Sixteen small lamps on a board have to show on the face of a machine, and this part carries their light forward.

Zero is the outer face of a 1.5 mm steel sheet, outward positive. The board's front is at -8 mm, and its lamps need the space up to -5 mm. The sheet has a slot, 12 mm wide and 179 mm long, centred on the row of lamps. In front lies a dark plastic facing, 3 mm thick, with sixteen 5.6 mm holes at 11 mm pitch, in line with the lamps. Each lamp must also be noticed by someone standing to one side. The part is fitted to the facing first, and both go on together. 100 a year, indoors.

Sixteen loose pins would take long to fit, so all of them stand on one bar. It is printed in clear resin: a mould wouldn't pay at 100 a year, and a filament print would scatter the light between its layers.

The bar is 10 mm wide, 177 mm long and 3 mm thick. It passes through the sheet's slot with 1 mm of room all round, and ends 2 mm short of the lamps' space. Its front is glued to the back of the facing.

The pins are 5 mm in diameter, 0.3 mm clear of their holes all round, so a small error of pitch over the 165 mm row doesn't jam them. They are 3.5 mm long and stand 0.5 mm out of the facing. As drawn, with smooth clear pins, that rim stays dark and the lamp is poorly seen from one side. In resin with an index of 1.5, light from the flat back runs at most 42° off the pin's axis, so it meets the side at 48° or more and is reflected back in; what comes from the lamp's middle leaves the end within about 33° of straight ahead. Before the bar is glued in, the sixteen ends must be rubbed matt on a flat sheet of 240-grit paper, so that they scatter the light to the sides and into the rim.

CAD program (CadQuery, mm):

```python
"""Light guide, drawn where it sits in the machine: z points up, along the row of lamps. The brief's zero is CORNER_FACE, an upright plane set obliquely, whose normal points outward."""

import cadquery as cq

Z = cq.Vector(0, 0, 1)
LENGTH = 670
CORNER = (590, 88)
STRIP = dict(thick=3, lamps=16, lamp_low=205, lamp_pitch=11, lamp=5)


def window(plane, centre, size, depth, radius=2):
    """A rounded rectangle from a face inward."""
    return (
        cq.Workplane(plane)
        .center(*centre)
        .rect(*size)
        .extrude(-depth)
        .edges(cq.selectors.ParallelDirSelector(plane.zDir))
        .fillet(radius)
    )


CORNER_WAY = cq.Vector(LENGTH - CORNER[0], CORNER[1], 0).normalized()
CORNER_FACE = cq.Plane(((LENGTH + CORNER[0]) / 2, CORNER[1] / 2, 0), CORNER_WAY, CORNER_WAY.cross(Z))
LAMP_SPOTS = [(0, STRIP["lamp_low"] + k * STRIP["lamp_pitch"]) for k in range(STRIP["lamps"])]
LAMP_MIDDLE, LAMP_SPAN = (0, (LAMP_SPOTS[0][1] + LAMP_SPOTS[-1][1]) / 2), LAMP_SPOTS[-1][1] - LAMP_SPOTS[0][1]

guide = window(CORNER_FACE, LAMP_MIDDLE, (10, LAMP_SPAN + 12), 3)
lamp_pegs = (
    cq.Workplane(CORNER_FACE)
    .pushPoints(LAMP_SPOTS)
    .circle(STRIP["lamp"] / 2)
    .extrude(STRIP["thick"] + 0.5)
)

result = guide.union(lamp_pegs)
```
